Needed: the pinion on the motor shaft of a small tracked robot, 10,000 a year. Positions are from the motor's front face, in mm.

- Shaft: plain steel, 2.00 diameter, ending at 12 with a 0.2 chamfer. There is no flat or key.
- Mating gear: acetal, 55 teeth, module 0.4, 20 degrees, shift -0.3, face from 8.6 to 11.6, centres 13.4 apart. It turns 4.58 times slower.
- Assembly: once on the shaft, the pinion passes through a 6.18 hole in the motor's mounting plate, then slides endways into mesh.
- Screw heads beside it reach out to 4.6.
- Duty: 4,800 rpm, both ways, greased; 0.016 N m when a track is suddenly blocked.

The plain shaft leaves a press fit as the simplest drive, and brass gives it a lasting grip where plastic would creep. The bore is reamed to 1.98 mm, 0.02 under the shaft. The bore's lead-in and the shaft's chamfer leave 4.5 mm of contact. Even 50 MPa of grip with a friction of 0.1 over that length holds 0.14 N m, about nine times the worst torque.

Twelve teeth give the ratio. With a shift of +0.3 they measure 5.84 mm over the tips, so the pinion still passes the 6.18 mm hole. About 1 mm of brass remains between bore and tooth root.

At 5 mm long it reaches 1.6 mm past the gear's 3 mm face at the motor's end and 0.4 mm at the other, where the chamfer lowers the tooth tips over the last 0.1 mm of the face; the other 2.9 mm meets full teeth. It sits flush with the shaft's end, where the press can stop on it. The bore has a lead-in at the motor's end. The teeth are chamfered at the other, where they enter the mesh.

The part in CadQuery (millimetres):

```python
"""Motor pinion. Z runs toward the shaft's end from the pinion's motor end, which lies 7 mm from the motor's front face."""

from math import acos, cos, degrees, pi, radians, sin, tan
import cadquery as cq

LEAD_IN = 0.3
FINE = 0.4
SHIFT = 0.3
BACKLASH = 0.04
TIP_CHAMFER = 0.5
PINION_TEETH = 12
PINION_L = 5
PINION_BORE = 1.98


def polar(r, angle):
    return r * cos(radians(angle)), r * sin(radians(angle))


def lead_in(d, size=LEAD_IN):
    """The chamfer at the mouth of a bore that runs up from z = 0."""
    return cq.Workplane("XY").circle(d / 2 + size).extrude(size + 0.1, taper=45)


def root_radius(module, teeth, shift):
    return module * (teeth / 2 - 1.25 + shift)


def tip_radius(module, teeth, shift):
    return module * (teeth / 2 + 1 + shift)


def gear_outline(module, teeth, shift):
    """Involute teeth of 20 degrees, the first on +X."""
    pressure = radians(20)
    base, root, tip = module * teeth / 2 * cos(pressure), root_radius(module, teeth, shift), tip_radius(module, teeth, shift)
    thick = module * (pi / 2 + 2 * shift * tan(pressure)) - BACKLASH

    def half(r):
        roll = acos(min(base / r, 1))
        return degrees(thick / (module * teeth) + tan(pressure) - pressure - tan(roll) + roll)

    start = max(base, root)
    middle = (start + tip) / 2
    step = 360 / teeth
    outline = cq.Workplane("XY").moveTo(*polar(root, -half(root)))
    for k in range(teeth):
        a = k * step
        if base > root:
            outline = outline.lineTo(*polar(base, a - half(base)))
        outline = (
            outline
            .threePointArc(polar(middle, a - half(middle)), polar(tip, a - half(tip)))
            .threePointArc(polar(tip, a), polar(tip, a + half(tip)))
            .threePointArc(polar(middle, a + half(middle)), polar(start, a + half(start)))
        )
        if base > root:
            outline = outline.lineTo(*polar(root, a + half(base)))
        outline = outline.threePointArc(polar(root, a + step / 2), polar(root, a + step - half(root)))
    return outline.close()


def tooth_lead(module, teeth, shift, z):
    """The ring that chamfers the ends of the teeth at height z, where they slide into mesh."""
    tip = tip_radius(module, teeth, shift)
    return (
        cq.Workplane("XZ")
        .polyline([(tip - TIP_CHAMFER, z), (tip + TIP_CHAMFER, z - 2 * TIP_CHAMFER), (tip + TIP_CHAMFER, z)])
        .close()
        .revolve(360, (0, 0, 0), (0, 1, 0))
    )


result = (
    gear_outline(FINE, PINION_TEETH, SHIFT)
    .extrude(PINION_L)
    .cut(tooth_lead(FINE, PINION_TEETH, SHIFT, PINION_L))
    .faces(">Z")
    .workplane(origin=(0, 0, 0))
    .hole(PINION_BORE)
    .cut(lead_in(PINION_BORE))
)
```
